Design a small shaft that takes a robot's last drive across the wrist, from a belt pulley outside to a bevel gear inside. Distances run along the shaft from the point where the bevel gears' axes cross.

- Bevel gear: bore 8 mm with a 2 mm keyway, from 10 to 24 mm.
- Ball bearings 8 × 19 × 6 mm, at 25 to 31 and 57 to 63 mm. The inner rings must sit tight.
- Lip seal for a 10 mm shaft, at 32 to 36 mm. It keeps the gear's grease in.
- Pulley: bore 8 mm with a 2 mm keyway, from 64 to 84 mm.
- Shims 1 mm thick lie at 24 and 63 mm.

Torque is 0.8 N·m steadily and 2.4 N·m for seconds, in both directions, at up to 3,750 rpm. The belt pulls up to about 200 N sideways, 78 mm out. 150 a year.

The seal wants a ground 10 mm surface of at least 45 HRC, about 420 HB, so I start from induction-hardened and ground C45 bar of that size and hardness and leave it untouched from 31 to 57 mm. Its two shoulders also locate the bearings. Unhardened C45 has only some 200 to 250 HB: the lip would wear a groove in it and let the grease out.

Both ends are turned down to 8 mm with CBN tools, which cut through the hard skin, and the keyseats are milled with carbide. The bearing journals are ground to 8.004 mm for a tight inner ring, and the seats for gear and pulley are 7.99 mm so that these slide on. No wheel can grind a sharp corner, so the journals meet their shoulders at 31 and 57 mm in a fillet of 0.2 mm, less than the 0.3 mm at the bearing rings' edges, so that the rings still reach the shoulders. The shaft runs from 12 to 85 mm, 73 mm in all.

Each hub is driven by a 2 mm key, 10 mm long, in a seat 1.2 mm deep. That leaves 6.8 mm of depth. Taken as a 6.8 mm round, the shaft sees 16 × 2,400 ÷ (π × 6.8³) = 39 MPa of torsion at peak torque. The belt, 14 mm beyond the inner end of its keyseat, adds 32 × 200 × 14 ÷ (π × 6.8³) = 91 MPa of bending. C45 bears both without hardening; only the seal needs the hard skin. Edges have 0.3 mm chamfers, so that bearings and hubs start easily.

CAD program (CadQuery, mm):

```python
"""Cross shaft."""

import cadquery as cq

LEAD = 0.5  # how far the outer journal runs past its bearing; the chamfers here are 0.3
CHAMFER = 0.3
JOURNAL = 0.004
JOURNAL_ROOT = 0.2  # fillet where a journal meets its shoulder, less than the 0.3 at the bearing ring's edge
KEYS = {8: (2, 1.2, 1), 14: (5, 3, 2.3), 19: (6, 3.5, 2.8), 22: (6, 3.5, 2.8)}  # DIN 6885 by shaft: width, depth in shaft, in hub
SMALL_BEARING = (8, 19, 6)
SHAFT_SEAL = (10, 16, 4)  # its lip runs on the skin of the induction-hardened and ground bar, 45 HRC or more
MITRE_BACK = 24
SHAFT_KEY = 10  # length of the keys on the wrist's shafts
PULLEY_Z = 64
SPACER = (10, 1)

SHAFT_D, BEARING_OD, BEARING_W = SMALL_BEARING
FIRST_BEARING = MITRE_BACK + SPACER[1]
CROSS_BEARINGS = (FIRST_BEARING, PULLEY_Z - SPACER[1] - BEARING_W)
SHAFT_START = 12
CROSS_END = PULLEY_Z + 21

seat_r = (SHAFT_D - 0.01) / 2
journal_r = (SHAFT_D + JOURNAL) / 2
middle_r = SHAFT_SEAL[0] / 2
step = journal_r - seat_r
low_shoulder = CROSS_BEARINGS[0] + BEARING_W
high_shoulder = CROSS_BEARINGS[1]
journal_end = high_shoulder + BEARING_W + LEAD

piece = (
    cq.Workplane("XZ")
    .moveTo(0, SHAFT_START)
    .lineTo(seat_r - CHAMFER, SHAFT_START)
    .lineTo(seat_r, SHAFT_START + CHAMFER)
    .lineTo(seat_r, MITRE_BACK)
    .lineTo(journal_r, MITRE_BACK + step)
    # the two shoulders
    .lineTo(journal_r, low_shoulder - JOURNAL_ROOT)
    .tangentArcPoint((JOURNAL_ROOT, JOURNAL_ROOT))
    .lineTo(middle_r - CHAMFER, low_shoulder)
    .lineTo(middle_r, low_shoulder + CHAMFER)
    .lineTo(middle_r, high_shoulder - CHAMFER)
    .lineTo(middle_r - CHAMFER, high_shoulder)
    .lineTo(journal_r + JOURNAL_ROOT, high_shoulder)
    .tangentArcPoint((-JOURNAL_ROOT, JOURNAL_ROOT))
    .lineTo(journal_r, journal_end - step)
    .lineTo(seat_r, journal_end)
    .lineTo(seat_r, CROSS_END - CHAMFER)
    .lineTo(seat_r - CHAMFER, CROSS_END)
    .lineTo(0, CROSS_END)
    .close()
    .revolve(360, (0, 0, 0), (0, 1, 0))
)

# gear keyseat and pulley keyseat, toward +x
width, deep, _ = KEYS[SHAFT_D]
keyseats = (
    cq.Workplane("YZ", origin=(SHAFT_D / 2 - deep, 0, 0))
    .pushPoints([(0, MITRE_BACK - 5.5), (0, PULLEY_Z + 5)])
    .rect(width, SHAFT_KEY)
    .extrude(deep)
    .edges("|X")
    .fillet(0.99)
)

result = piece.cut(keyseats)
```
